A cabinet's side sheet and the shroud behind it meet edge to edge, 0.5 mm apart. Something behind that seam must hold them flush and let the shroud come off again.

Take the cabinet sheet's edge as y = 0 and the floor as z = 0. Both sheets are 2 mm thick, with their inner faces in one plane, and run from z = 164 to 783. Each has two 6.6 mm holes at z = 281 and 673: the cabinet's at y = −13, the shroud's at y = +13. M6 × 8 screws come in from outside, and there is no reach to a nut inside. On one side an earth stud stands at y = −45, z = 330; keep 10 mm from it. The load is the shroud's own weight and knocks from passers-by. There is one seam on each side of the cabinet, which makes 300 a year.

Four loose threads could hold the sheets, but only a common backing keeps their faces level. One flat strip across the seam gives both.

It is S235, 54 × 430 × 6 mm, laser-cut, then drilled and tapped. The 6 mm thickness comes from the screws. An M6 × 8 passes 2 mm of sheet and has 6 mm left, so the thread is engaged for one full diameter and the tip does not stick out.

The four M6 holes stand at ±13 mm across and ±196 mm along. That leaves 14 mm from a hole's axis to the side edge and 19 mm to the end. The strip's edge lies 18 mm from the earth stud's axis. It is first screwed to the cabinet, and the shroud's two screws then find threads already in place.

CAD program (CadQuery, mm):

```python
"""Joining strip, drawn flat about its own middle, which stands at the brief's y = 0, z = 477.

x runs across the seam (the brief's y), y along it (the brief's z); the face at z = 0 lies on the sheets.
"""

import cadquery as cq

STRIP = (54, 430, 6)
STRIP_SCREWS = (13, 196)

strip = (
    cq.Workplane("XY")
    .box(*STRIP, centered=(True, True, False))
    .edges("|Z")
    .fillet(3)
    .faces(">Z")
    .workplane(origin=(0, 0, STRIP[2]))
    .rarray(2 * STRIP_SCREWS[0], 2 * STRIP_SCREWS[1], 2, 2)
    .hole(6)
)

result = strip
```
